Oil vapour that escapes along a pump's side arm has to be caught and sent back. Design the upright vessel that does this, in the stream of a cooling fan.

Heights are from the arm's axis. The arm is horizontal. Its neck is 15.9 mm outside with a 10 mm bore, and it ends at the vessel's own axis. A head closes the top: its seat is 36.5 mm up, a 22.9 mm spigot goes 2 mm below that, and a 16 mm baffle hangs 16 mm below the seat. The pump's fins stand 22.5 mm from the vessel's axis.

The head carries the hose, which can pull sideways with 50 N at 155 mm up. Inside there is vacuum, outside air. No pool of oil may stay behind. Quantity: 1,500 a year.

Drainage sets the inside. The floor is the 118° cone left by a drill, and its lowest point is 5 mm below the arm's axis, level with the bottom of the arm's bore. The neck ends just there, so the oil runs straight out.

I turn the pot from 25.4 mm bar in 304L, which brazes well to a stainless arm and head. A 23 mm bore takes the head's spigot with 0.05 mm a side and leaves a 1.2 mm wall. The outside stays almost 10 mm clear of the fins. The pot is 46 mm high, 9.5 mm of it below the arm's axis, which leaves metal under the 16 mm cross hole.

The pull loads the joint round the neck. Counting only the thin wall all round, the shear is 50 × 155 / (π × 8² × 1.2) = 32 MPa. The solid floor gives the lower half a longer lap than that.

The part in FreeCAD (millimetres):

```python
"""Condenser pot. Z = 0 is its underside, 9.5 mm below the arm's axis; the arm enters from -X.

ARM_Z and POT_Z are heights on the pump, and only their difference counts here.
"""

import math

import FreeCAD as App
import Part
from FreeCAD import Vector

ARM_Z = 79
ARM_NECK = 16
FORE_BORE = 10
POT_D, POT_Z, POT_H = 25.4, 69.5, 46
POT_BORE = 23


def drill_point(d, angle=118):
    return d / 2 / math.tan(math.radians(angle / 2))


def section(outside, inside=()):
    """Half section from two (radius, height) contours that both run upward."""
    points = [Vector(r, 0, z) for r, z in [*outside, *reversed(inside)]]
    return Part.Face(Part.makePolygon(points + points[:1]))


DRAIN_Z = ARM_Z - FORE_BORE / 2 - POT_Z
POT_OUT = [(POT_D / 2 - 0.4, 0), (POT_D / 2, 0.4), (POT_D / 2, POT_H)]

# the floor slopes down to the side arm's bore
pot = section(POT_OUT, [(0, 0), (0, DRAIN_Z), (POT_BORE / 2, DRAIN_Z + drill_point(POT_BORE)), (POT_BORE / 2, POT_H)])
pot = pot.revolve(Vector(0, 0, 0), Vector(0, 0, 1), 360)
pot = pot.cut(Part.makeCylinder(ARM_NECK / 2, POT_D, Vector(0, 0, ARM_Z - POT_Z), Vector(-1, 0, 0)))

result = pot
Part.show(result)
```
